A benchtop tape winding machine stands on a pedestal whose body, open at the front, holds mains parts and electronics. Close it, and carry the pedestal's front on the base.

Measure from the body's front plane, the base's top and the pedestal's middle. The body is 200 mm wide and 120 high; above 43 mm its left end leans 20° inward. It has M5 threads at x -66 and 92.5, 113.5 mm up. The base has M6 threads 27 mm ahead of the plane, at x ±22.5 and ±67.5. An insulating sheet inside stands out 10.5 mm from the body. A power supply, its underside 8 mm up, stands out 2.5 mm. A tape roll orbits 40 mm ahead of the plane, as low as 88 mm.

Lifting the harness with 40 N tilts the pedestal about its rear edge and pulls on the front base screws with 40 x 145/101 = 57 N. The body is bare aluminium and is earthed. A loose mains wire must not make the piece live. 200 a year, indoors.

At 200 a year a casting tool would not pay, so the cover is milled from 6061 plate. It follows the body's outline and is 16 mm deep, which leaves 24 mm to the orbiting roll.

Its front wall is 5 mm thick. The pocket behind is 11 mm deep and so clears the insulating sheet by 0.5 mm. The pocket's inside corners have radii of 6.5 and 8.5 mm for the cutter. The pocket's floor is 7.5 mm up, 0.5 mm below the power supply's underside. Level with it, the cover would have no gap there and could catch on the supply as it goes on.

A solid flange, 25 mm high, stands 19.5 mm out from the wall to reach the base's threads. Its four M6 screws share the 57 N, about 14 N each. Their heads are sunk 7 mm and lie below the surface. The two M5 screws pass through the solid roof, with their heads sunk 5.5 mm. The left one's counterbore reaches down to 108.75 mm and 0.5 mm deeper than the front wall, so it would break about 0.2 mm into a pocket with its roof 109 mm up. This part of the pocket's roof is therefore 107 mm up, which leaves 1.75 mm of metal.

The cover is anodised, and that layer insulates. The seam and the screw seats are therefore masked, so that bare metal earths the cover through the body.

CAD program (OpenSCAD, mm):

```openscad
// Pedestal cover. The body's front plane lies at y = -19.5, and the front faces -y.

$fn = 96;
eps = 0.01;

CLEAR = [[5, 5.5], [6, 6.6]];
CAP_HEAD = [[5, 8.5], [6, 10]];  // ISO 4762: head
PED_L = 200;
PED_H = 120;
PED_KNEE = 43;
PED_LEAN = 20;
PED_TOP_R = 3;
PED_FRONT = -35.5;
PED_SEAM = -19.5;
PED_EDGE = 0.8;
SEAM_EDGE = 0.3;
EDGE_RUN_OUT = 2;
FLANGE_Y = 55;
FLANGE_H = 25;
FLANGE_SINK = 7;
EDGE_END = FLANGE_H + EDGE_RUN_OUT + 0.3;
FLANGE_PITCH = 45;
FLANGE_SCREW_Y = 46.5;
FLANGE_SCREW_X = [for (k = [0:3]) (k - 1.5) * FLANGE_PITCH];
PED_SCREWS = [[-66, 113.5], [92.5, 113.5]];
PED_SCREW_SINK = 5.5;
PED_WALL = 5;
PED_FLOOR = 7.5;  // 0.5 below the power supply's underside
PED_ROOF = 17;
PANEL_ROOF = 13;  // leaves 1.75 of metal under the left M5 screw's counterbore
PANEL_WALL = 6;
PED_POCKET_R = 8.5;
DORMER_RUN = 10;  // over this length the pocket's roof rises toward the left
DORMER_RADII = [3, 6.5];
AXIS_X = -3;
HEAD_TILT = 15;
MOTOR_REACH = 71.8;  // with the lines round it, this places the step in the pocket's roof
MOTOR_ANGLE = -41;
MOTOR_X = AXIS_X + MOTOR_REACH * cos(MOTOR_ANGLE - HEAD_TILT);
BRACKET_LEFT = 42;

function unit(v) = v / norm(v);

// The points that round corner b, between its neighbours a and c.
function rounded(a, b, c, r) =
    r == 0 ? [b] :
    let (
        u = unit(a - b),
        v = unit(c - b),
        half = acos(u * v) / 2,
        centre = b + unit(u + v) * r / sin(half),
        start = b + u * r / tan(half) - centre,
        from = atan2(start[1], start[0]),
        turn = (180 - 2 * half) * sign(cross(-u, v)),
        n = ceil(abs(turn) * $fn / 360)
    )
    [for (i = [0:n]) centre + r * [cos(from + turn * i / n), sin(from + turn * i / n)]];

// A polygon through [x, y, corner radius].
module outline(corners) {
    n = len(corners);
    p = [for (c = corners) [c[0], c[1]]];
    polygon([for (i = [0:n - 1])
        each rounded(p[(i + n - 1) % n], p[i], p[(i + 1) % n], corners[i][2])]);
}

// Extrudes a profile across the machine, from y towards the front.
module from_y(y, depth) {
    translate([0, y, 0]) rotate([90, 0, 0]) linear_extrude(depth) children();
}

// A hole that runs down from the origin.
module drill(d, depth) {
    translate([0, 0, -depth]) cylinder(d = d, h = depth + eps);
}

// Clearance hole for an ISO 4762 screw.
module counterbore(d, depth, sink) {
    drill(lookup(d, CLEAR), depth + eps);
    drill(lookup(d, CAP_HEAD) + 1, sink);
}

function slope_x(z, inset = 0) =
    -PED_L / 2 + (z - PED_KNEE) * tan(PED_LEAN) + inset / cos(PED_LEAN);

// The inset leaves the bottom edge in place.
module pedestal_profile(inset = 0) {
    side = PED_L / 2 - inset;
    top = PED_H - inset;
    r = PED_TOP_R - inset;
    outline([
        [-side, 0, 0],
        [side, 0, 0],
        [side, top, r],
        [slope_x(top, inset), top, r],
        [-side, PED_KNEE - inset * tan(PED_LEAN / 2), 0]
    ]);
}

module flange_profile(inset = 0) {
    translate([inset - PED_L / 2, 0]) square([PED_L - 2 * inset, FLANGE_H - inset]);
}

module pedestal_room() {
    left = PANEL_WALL - PED_L / 2;
    right = PED_L / 2 - PED_WALL;
    roof = PED_H - PED_ROOF;
    dormer = PED_H - PANEL_ROOF;
    step = MOTOR_X - BRACKET_LEFT - DORMER_RUN;
    outline([
        [left, PED_FLOOR, PED_POCKET_R],
        [right, PED_FLOOR, PED_POCKET_R],
        [right, roof, PED_POCKET_R],
        [step, roof, DORMER_RADII[0]],
        [step - DORMER_RUN, dormer, PED_POCKET_R],
        [slope_x(dormer, PANEL_WALL), dormer, DORMER_RADII[1]],
        [left, PED_KNEE - PANEL_WALL * tan(PED_LEAN / 2), PED_POCKET_R]
    ]);
}

// The pedestal from the seam to its wall, with both edges chamfered.
module body() {
    depth = PED_SEAM - PED_FRONT;
    hull() {
        from_y(PED_SEAM - SEAM_EDGE, depth - SEAM_EDGE - PED_EDGE) pedestal_profile();
        from_y(PED_SEAM, depth / 2) pedestal_profile(SEAM_EDGE);
        from_y(PED_SEAM - depth / 2, depth / 2) pedestal_profile(PED_EDGE);
    }
}

module flange() {
    back = PED_FRONT + PED_WALL;
    depth = FLANGE_Y + back;
    hull() {
        from_y(back, depth - PED_EDGE) flange_profile();
        from_y(back, depth) flange_profile(PED_EDGE);
    }
}

// One half of the pedestal, from the seam to its wall, with its flange, flange holes and pocket.
module pedestal_half() {
    difference() {
        union() {
            body();
            flange();
            // the wall's chamfer runs out above the flange
            translate([-PED_L / 2, PED_FRONT, FLANGE_H - 1])
                cube([PED_L, PED_WALL, EDGE_RUN_OUT + 0.2 + 1]);
        }
        for (end = [-1, 1])
            translate([end * (PED_L / 2 + EDGE_RUN_OUT - PED_EDGE), PED_FRONT - eps, EDGE_END])
                rotate([-90, 0, 0])
                    cylinder(r1 = EDGE_RUN_OUT + eps, r2 = 0, h = EDGE_RUN_OUT + eps);
        from_y(PED_SEAM + eps, PED_SEAM - PED_FRONT - PED_WALL + eps) pedestal_room();
        for (x = FLANGE_SCREW_X)
            translate([x, -FLANGE_SCREW_Y, FLANGE_H])
                counterbore(6, FLANGE_H, FLANGE_SINK);
    }
}

module cover() {
    difference() {
        pedestal_half();
        for (p = PED_SCREWS)
            translate([p[0], PED_FRONT, p[1]]) rotate([90, 0, 0])
                counterbore(5, PED_SEAM - PED_FRONT, PED_SCREW_SINK);
    }
}

cover();
```
